- Floor of a motorised card toy robot, used indoors. It carries gearbox, two AA cells with contacts, switch, terminals and two free rear wheels.
- Datum: on the underside, midway between the sides and between the front and rear wheel axes; x left, y back, z up, in mm.
- Rear wheels: bore 6.0, axis y 38, z 8, inner faces x ±41.5. Hubs end at x ±52.4 in sprung lips 1.6 wide that close to 4.6. Each wheel pushes up 5 N at x ±53.5.
- Gearbox: underside z 1.5, x ±13, y −56 to −13.6; belly radius 14.6 about y −38, z 8. Ledges front and rear, x 0 to 12.8, top z 11.4, outer faces y −57.5 and −12.1, each pull up 6 N. The front axle, 5.8 thick, leaves both sides at y −38, z 8. A cover on the right reaches x −19.5, underside z 3.8.
- Cells: 13.7 to 14.5 across, 50.5 long, changed by hand.
- Switch: ears at 19 centres, lever downward, 4 travel.
- Two 4 mm tubular rivets.
- Card walls: x ±35.5, y −74 and 49. The sides have 8.5 holes round both wheel axes.
- 50,000 a year; moulds without slides.

The brief puts many small interfaces on one floor, so I mould them together in ABS. Walls are 1.1 to 1.5 mm.

The rear spindles are part of the moulding, 5.8 mm thick with a 4.4 mm groove for the hub lips. At the ear beside each one the stress is 5 N × 18.5 mm / 19.2 mm³ = 4.8 MPa, and a knee rib takes the moment down to the floor.

Two hooks with 0.8 mm barbs snap over the gearbox ledges, 0.15 mm above them. An opening in the floor lets the belly through.

The cells lie across the rear in 15.2 mm bays. Two lips over each leave 13.5 mm, so even a 13.7 mm cell is held. A 13.5 mm hole below lets a finger push it out.

Without slides, barbs and lips need another way to get their undersides. Each has a window in the floor, through which mould steel rises. Studs are heat-staked over the switch ears and contacts.

The part in FreeCAD (millimetres):

```python
"""Platform."""

import FreeCAD as App
import Part
from FreeCAD import Vector
from math import radians, sqrt, tan

WHEEL_D = 50
WHEEL_X = 41.5
WHEELBASE = 76
AXLE_Z, FRONT_Y, REAR_Y = WHEEL_D / 2, -WHEELBASE / 2, WHEELBASE / 2
AXLE_D, AXLE_TIP, BEAD = 5.8, 54.5, 1.9  # the front axle and the rear spindles end alike
GROOVE_D, GROOVE_W = 4.4, 2
COLLAR_D, COLLAR_W = 7.5, 1.4
PLAY, END_PLAY = 0.2, 0.2  # on the diameter and at each thrust face of moulded bearings
WALL, RIB = 1.5, 1.2
CORNER = 0.5
MARK_DEPTH = 0.15  # left by the ejector pins
LATCH_PLAY = 0.15  # behind each barb, so that it always springs home
DRAFT, BORE_DRAFT, SHUT_DRAFT = 1, 0.5, 3  # walls, bores and ribs, steel that shuts on steel
BOX_HALF = 13
BOX_FRONT = -18
BOX_REAR = 24.4
BELLY_R = 14.6  # round the axle gear
STRAP_T = 1.5
STRAP_W = 7.6
LOW_STRAP_Y = -0.4
CARD = 0.5
FOAM = 1
BODY_Z = 15.5
PLATFORM_Z = BODY_Z + CARD + FOAM
PLATFORM_HALF, PLATFORM_FRONT, RIM_H, RIM, RIM_RAMP = 29.5, -67, 4, 1.3, 20
SPINDLE_UP = AXLE_Z - PLATFORM_Z
BOX_BOTTOM = WALL - SPINDLE_UP
EAR_TIP, EAR_ROOT, EAR_T = 35, 8, 1.5  # ears that space the card sides
HOOK_X, HOOK_W, HOOK_T, HOOK_BARB, HOOK_BARB_W = 6, 8, 1.4, 0.8, 6
GUSSET_UP = 4.8  # leaves the front hook its spring
FENCE_H = 3
EJECTOR_D, EJECTOR_MARKS = 5, [(-23.5, -62), (0, -62), (14.5, -62), (23.5, -62), (23.5, -44), (-23.5, -44)]
RIVETS, RIVET_BOSS_D, RIVET_BOSS_H = [(21, -26.5), (-21, 2)], 6.8, 7.6
RIVET_D = 4
SWITCH_AT = (22.5, -4)
SWITCH_PITCH = 19
SWITCH_EAR = (6.5, 0.5)
LEVER = (3, 4, 7)
LEVER_TRAVEL = 4
STAKE_D, STAKE_HEAD = 2.5, (4, 1)
CELL_UP = 9
HOLDER_Y, HOLDER_H, HOLDER_WALL, BAY_W, BAY_HALF, DIVIDER = 31.7, 16, 1.1, 15.2, 28, 1.3
BAY_YS = HOLDER_Y - (BAY_W + DIVIDER) / 2, HOLDER_Y + (BAY_W + DIVIDER) / 2
HOLDER_HALF_DEEP = BAY_W + DIVIDER / 2 + HOLDER_WALL + 0.15  # at the spindles' height
SIDE_H, BARRIER = 12, (24, 33.5)  # the long walls are lower than the ends; a rib through the right end parts the two poles
CRADLE_XS, CRADLE_H, RAIL_H = (-18.5, 0, 18.5), 6.5, 0.3
LIP_XS, LIP_L, LIP_OUT, LIP_UP, LIP_TOP, LIP_WINDOW = (-11, 11), 6, 1.7, 13.1, 15, (10, 2)  # 13.5 from lip to divider: the thinnest LR6 is 13.7
PUSH_D, PUSH_HOLES = 13.5, list(zip(LIP_XS, BAY_YS))  # near each plus end the window is opened out, for a fingertip to push the cell up
BAY_MARK_D, BAY_MARKS = 3, [(x, y + way * 4.8) for x in (-22.3, -2.8, 2.8, 22.3) for y, way in zip(BAY_YS, (-1, 1))]
CONTACT_FOOT = 3
CONTACT_TAG = (5, 3.5)
CONTACT_NOTCH = 1
SLOT_X, SLOT_RIB, SLOT_HEAD = BAY_HALF - 0.9, 2, 1  # the ribs that the contacts slide down behind, and their staked heads


def polygon(*points):
    """A flat face with these corners."""
    return Part.Face(Part.makePolygon([*points, points[0]]))


def drafted(corners, z0, z1, draft=DRAFT):
    """A convex outline of the XY plane, true at z0 and narrowing by the draft on its way up or down to z1."""
    if area(corners) < 0:
        corners = corners[::-1]
    inset = abs(z1 - z0) * tan(radians(draft))
    base = [Vector(x, y, z0) for x, y in corners]
    inward = [Vector(0, 0, 1).cross(b - a).normalize() for a, b in zip(base, base[1:] + base[:1])]
    end = [p + (m + n) * (inset / (1 + m.dot(n))) + Vector(0, 0, z1 - z0) for p, m, n in zip(base, inward[-1:] + inward[:-1], inward)]
    sides = [polygon(*ring) for ring in zip(base, base[1:] + base[:1], end[1:] + end[:1], end)]
    return Part.Solid(Part.Shell([polygon(*base), polygon(*end), *sides]))


def area(corners):
    return sum(a[0] * b[1] - b[0] * a[1] for a, b in zip(corners, [*corners[1:], corners[0]])) / 2


def block(x0, x1, y0, y1, z0, z1, draft=DRAFT):
    """A rib, pad or pocket with draft."""
    return drafted([(x0, y0), (x1, y0), (x1, y1), (x0, y1)], z0, z1, draft)


def bar(x, length, *corners):
    """A profile of the YZ plane, drawn out evenly to both sides of x."""
    return polygon(*[Vector(x - length / 2, y, z) for y, z in corners]).extrude(Vector(length, 0, 0))


def post(at, d, z0, z1, draft=BORE_DRAFT):
    """A boss, pin or bore, d across at z0, with draft toward z1."""
    x, y = at
    end = d / 2 - abs(z1 - z0) * tan(radians(draft))
    half = polygon(Vector(x, y, z0), Vector(x + d / 2, y, z0), Vector(x + end, y, z1), Vector(x, y, z1))
    return half.revolve(Vector(x, y, 0), Vector(0, 0, 1), 360)


def eased(pocket, floor):
    """A pocket with the corners round its floor, and between its walls, rounded."""
    corners = [e for e in pocket.Edges if any(abs(v.Z - floor) < 0.01 for v in e.Vertexes)]
    return pocket.makeFillet(CORNER, corners)


BELLY_HALF = sqrt(BELLY_R**2 - BOX_BOTTOM**2)
LEVER_SLOT = LEVER[0] + 1, LEVER[1] + LEVER_TRAVEL + 1


def axle_end(start):
    """Half the section of an axle from start outward. A wheel snaps over the bead, and the square walls of the groove hold it both ways."""
    r, groove, neck = AXLE_D / 2, GROOVE_D / 2, AXLE_TIP - BEAD
    return [(start, r), (neck - GROOVE_W, r), (neck - GROOVE_W, groove), (neck, groove), (neck, r), (AXLE_TIP - 1.4, r), (AXLE_TIP - 0.6, r - 0.25), (AXLE_TIP, r - 0.7), (AXLE_TIP, 0)]


HOOK_UP = SPINDLE_UP + LOW_STRAP_Y + STRAP_W / 2 + LATCH_PLAY  # underside of the barbs that hold the gearbox down
HOOKS = (FRONT_Y + BOX_FRONT - STRAP_T - END_PLAY, -1), (FRONT_Y + BOX_REAR + STRAP_T + END_PLAY, 1)  # inner face, and the way outward
TRAY_END = HOLDER_Y - HOLDER_HALF_DEEP
STAKES = [(SWITCH_AT[0], SWITCH_AT[1] + way * SWITCH_PITCH / 2) for way in (-1, 1)]
CLIP_TOP = HOLDER_H - CONTACT_NOTCH


def above_rim():
    """The tray's rim is low, and rises to the cell holder in a ramp."""
    return block(-2 * AXLE_TIP, 2 * AXLE_TIP, 2 * PLATFORM_FRONT, TRAY_END, SPINDLE_UP, RIM_H, RIM_RAMP)


def window(x, length, wall, reach, top):
    """Room for the steel that rises through the floor to form the underside of a barb, from its wall to a little past its tip."""
    way = 1 if wall > reach else -1
    lean, shut = top * tan(radians(BORE_DRAFT + 0.1)), top * tan(radians(SHUT_DRAFT))
    sections = []
    for z, half, y0, y1 in (0, length / 2 + shut, wall + way * lean, reach - way * shut), (top, length / 2, wall, reach):
        y0, y1 = sorted((y0, y1))
        corners = [Vector(x - half, y0, z), Vector(x + half, y0, z), Vector(x + half, y1, z), Vector(x - half, y1, z)]
        sections.append(Part.makePolygon([*corners, corners[0]]))
    return Part.makeLoft(sections, True, True)


def platform_windows():
    """Openings in the floor under each barb and lip, so that the mould needs no slides."""
    hooks = [window(HOOK_X, HOOK_BARB_W + 0.4, y, y - way * (HOOK_BARB + 0.5), HOOK_UP) for y, way in HOOKS]
    lips = [window(x, LIP_WINDOW[0], y + way * (BAY_W / 2 + 0.05), y + way * LIP_WINDOW[1], LIP_UP) for x in LIP_XS for y, way in zip(BAY_YS, (-1, 1))]
    return hooks + lips


def contact_rib(side, y0, y1, staked):
    """It keeps one edge of a contact against the end wall, on a ledge. A stud on its top is heat-staked over the contact's shoulder."""
    (y0, y1), x = sorted((y0, y1)), SLOT_X - RIB + 0.1
    stud, head = RIB - 0.2, BAY_HALF - x
    rib = block(side * SLOT_X, side * (SLOT_X - RIB), y0, y1, WALL, SIDE_H, BORE_DRAFT)
    rib = rib.fuse(block(side * x, side * (BAY_HALF + 0.4), y0, y1, WALL, CONTACT_FOOT, BORE_DRAFT))
    return rib.fuse(block(side * x, side * (x + (head if staked else stud)), y0 + 0.1, y1 - 0.1, SIDE_H, SIDE_H + SLOT_HEAD * (1 if staked else head / stud), BORE_DRAFT))


staked = True  # drawn with the studs' heads formed; False gives the part as it leaves the mould

tray = block(-PLATFORM_HALF, PLATFORM_HALF, PLATFORM_FRONT, HOLDER_Y + HOLDER_HALF_DEEP, SPINDLE_UP, 0)
tray = tray.cut(above_rim())
tray = tray.cut(eased(block(RIM - PLATFORM_HALF, PLATFORM_HALF - RIM, PLATFORM_FRONT + RIM, TRAY_END, SPINDLE_UP, WALL), WALL))

# cell holder
tray = tray.fuse(block(-PLATFORM_HALF, PLATFORM_HALF, TRAY_END, HOLDER_Y + HOLDER_HALF_DEEP, SPINDLE_UP, HOLDER_H))
tray = tray.cut(eased(block(-BAY_HALF, BAY_HALF, BAY_YS[0] - BAY_W / 2, BAY_YS[1] + BAY_W / 2, HOLDER_H, WALL, BORE_DRAFT), WALL))
tray = tray.cut(block(-BAY_HALF, BAY_HALF, TRAY_END - 1, HOLDER_Y + HOLDER_HALF_DEEP + 1, HOLDER_H, SIDE_H, BORE_DRAFT))
# the end walls have round shoulders
rounded = Part.makeBox(2 * PLATFORM_HALF, 2 * HOLDER_HALF_DEEP, 2 * HOLDER_H, Vector(-PLATFORM_HALF, TRAY_END, -HOLDER_H))
shoulders = [e for e in rounded.Edges if e.CenterOfMass.z > HOLDER_H - 0.01 and abs(e.CenterOfMass.y - HOLDER_Y) > 1]
rounded = rounded.makeFillet(HOLDER_H - SIDE_H, shoulders)
above = Part.makeBox(2 * PLATFORM_HALF, 2 * HOLDER_HALF_DEEP + 2, 2 * (HOLDER_H - SIDE_H), Vector(-PLATFORM_HALF, TRAY_END - 1, SIDE_H))
tray = tray.cut(above.cut(rounded))
divider = HOLDER_Y - DIVIDER / 2 - 0.12, HOLDER_Y + DIVIDER / 2 + 0.12
tray = tray.fuse(block(-BAY_HALF - 0.5, SLOT_X - 2, *divider, WALL, SIDE_H, BORE_DRAFT))
tray = tray.fuse(block(0, SLOT_X, *divider, WALL, CRADLE_H, BORE_DRAFT))
tray = tray.fuse(block(-BARRIER[1], -BARRIER[0], HOLDER_Y - RIB / 2, HOLDER_Y + RIB / 2, SPINDLE_UP, HOLDER_H, BORE_DRAFT))
for y, way in zip(BAY_YS, (-1, 1)):
    wall = y + way * (BAY_W / 2 + 0.4)
    cell = Part.makeCylinder(CELL_UP - WALL - RAIL_H, 2 * BAY_HALF, Vector(-BAY_HALF, y, CELL_UP), Vector(1, 0, 0))
    for x in CRADLE_XS:
        tray = tray.fuse(block(x - RIB / 2, x + RIB / 2, wall, HOLDER_Y, WALL, CRADLE_H, BORE_DRAFT).cut(cell))
    tray = tray.fuse(block(2 - SLOT_X, SLOT_X - 2, y - RIB / 2, y + RIB / 2, WALL, WALL + RAIL_H - 0.05))
    for side, edge in (1, way), (-1, way), (-1, -way):  # the ribs clear the shoulder of a cell with the shortest LR6 pip
        tray = tray.fuse(contact_rib(side, y + edge * (BAY_W / 2 + 0.4), y + edge * (BAY_W / 2 - SLOT_RIB), staked))
    tag = CONTACT_TAG[0] / 2 + 0.2
    tray = tray.cut(block(-PLATFORM_HALF - 1, 1 - BAY_HALF, y - tag, y + tag, HOLDER_H, CLIP_TOP - PLAY))
    for x in LIP_XS:  # each lip stands on the long wall, which springs
        tip, back = y + way * (BAY_W / 2 - LIP_OUT), y + way * (BAY_W / 2 + HOLDER_WALL)
        root = y + way * BAY_W / 2
        tray = tray.fuse(bar(x, LIP_L, (root, SIDE_H), (root, LIP_UP), (tip, LIP_UP), (tip + way * 0.05, LIP_UP + 0.6), (wall, LIP_TOP), (back - way * 0.06, LIP_TOP), (back, SIDE_H)))
tray = tray.cut([Part.makeCylinder(PUSH_D / 2, WALL + RAIL_H, Vector(x, y, 0)) for x, y in PUSH_HOLES])

# rear spindles, and the ears that space the card sides
collar = WHEEL_X - END_PLAY
for side in (1, -1):
    section = [(PLATFORM_HALF - 0.5, 0), (PLATFORM_HALF - 0.5, AXLE_D / 2), (collar - COLLAR_W, AXLE_D / 2), (collar - COLLAR_W, COLLAR_D / 2), (collar, COLLAR_D / 2), *axle_end(collar)]
    half = polygon(*[Vector(side * x, REAR_Y + r, SPINDLE_UP) for x, r in section])
    tray = tray.fuse(half.revolve(Vector(0, REAR_Y, SPINDLE_UP), Vector(1, 0, 0), 360))
for side in (1, -1):
    root, tip, near = side * (PLATFORM_HALF - 0.5), side * EAR_TIP, AXLE_D / 2 + 0.5
    tray = tray.fuse(drafted([(root, REAR_Y - EAR_ROOT), (tip, REAR_Y - near - 1), (tip, REAR_Y + near + 1), (root, REAR_Y + EAR_ROOT)], SPINDLE_UP, SPINDLE_UP - EAR_T))
    # the knee takes the spindle's moment down to the floor
    knee = block(root, tip, REAR_Y - WALL / 2, REAR_Y + WALL / 2, SPINDLE_UP, 0.5, BORE_DRAFT)
    slope = [(PLATFORM_HALF - 2, -0.5), (PLATFORM_HALF + 8, 7), (PLATFORM_HALF + 8, -0.5)]
    below = polygon(*[Vector(side * x, REAR_Y - WALL, z) for x, z in slope]).extrude(Vector(0, 2 * WALL, 0))
    tray = tray.fuse(knee.cut(below))
    for way in (1, -1):
        inner, outer = FRONT_Y + way * near, FRONT_Y + way * EAR_ROOT
        tray = tray.fuse(drafted([(root, inner), (tip, inner), (tip, inner + way), (root, outer)], RIM_H, RIM_H - EAR_T))
        tray = tray.fuse(block(side * (PLATFORM_HALF - 0.2), side * (PLATFORM_HALF - RIM - 0.7), inner, inner + way * 3, WALL, RIM_H + 2))

# seat of the gearbox
for y, way in HOOKS:
    tray = tray.fuse(block(HOOK_X - HOOK_W / 2, HOOK_X + HOOK_W / 2, y - way * 0.15, y + way * (HOOK_T + 0.1), WALL, HOOK_UP, BORE_DRAFT + 0.1))
    back, barb = y + way * (HOOK_T - 0.05), y - way * HOOK_BARB
    tray = tray.fuse(bar(HOOK_X, HOOK_BARB_W, (back, HOOK_UP), (barb, HOOK_UP), (barb + way * 0.05, HOOK_UP + 0.6), (y + way * 0.7, HOOK_UP + 2.8), (back - way * 0.1, HOOK_UP + 2.8)))
toe = HOOKS[0][0] - HOOK_T
gusset = block(HOOK_X - RIB / 2, HOOK_X + RIB / 2, PLATFORM_FRONT + RIM / 2, toe, WALL, GUSSET_UP)
gusset = gusset.cut(bar(HOOK_X, 2 * RIB, (toe + 3, GUSSET_UP + 1), (toe - 9, GUSSET_UP - 3), (toe - 9, GUSSET_UP + 1)))
tray = tray.fuse(gusset)
fence = BOX_HALF + END_PLAY
for side, y0, y1 in (1, BOX_FRONT, -9), (1, 6, 17), (-1, BOX_FRONT - 2, BOX_FRONT + 3):
    tray = tray.fuse(block(side * fence, side * (fence + RIB), FRONT_Y + y0, FRONT_Y + y1, WALL, WALL + FENCE_H - (side < 0)))
tray = tray.fuse(block(fence + RIB / 2, fence + 6, FRONT_Y + 6, FRONT_Y + 6 + RIB, WALL, WALL + FENCE_H))
tray = tray.cut(block(-fence, fence, FRONT_Y - BELLY_HALF - END_PLAY, FRONT_Y + BELLY_HALF + END_PLAY, 0, WALL, 0))
tray = tray.cut(platform_windows())

# terminals and switch
for at in RIVETS:
    tray = tray.fuse(post(at, RIVET_BOSS_D + 0.2, WALL, RIVET_BOSS_H))
    tray = tray.cut(post(at, RIVET_D + PLAY, RIVET_BOSS_H, 0, BORE_DRAFT))
tray = tray.cut(Part.makeBox(*LEVER_SLOT, WALL, Vector(SWITCH_AT[0] - LEVER_SLOT[0] / 2, SWITCH_AT[1] - LEVER_SLOT[1] / 2, 0)))
ear_top = WALL + SWITCH_EAR[1]
for at in STAKES:
    tray = tray.fuse(post(at, STAKE_D, WALL, ear_top + (not staked) * STAKE_HEAD[1] * (STAKE_HEAD[0] / STAKE_D) ** 2, 0))
    if staked:
        tray = tray.fuse(post(at, STAKE_HEAD[0], ear_top, ear_top + STAKE_HEAD[1], 0))
marks = [(x, y, EJECTOR_D) for x, y in EJECTOR_MARKS] + [(x, y, BAY_MARK_D) for x, y in BAY_MARKS]
tray = tray.cut([Part.makeCylinder(d / 2, MARK_DEPTH, Vector(x, y, WALL - MARK_DEPTH)) for x, y, d in marks])

result = tray.removeSplitter()
Part.show(result)
```
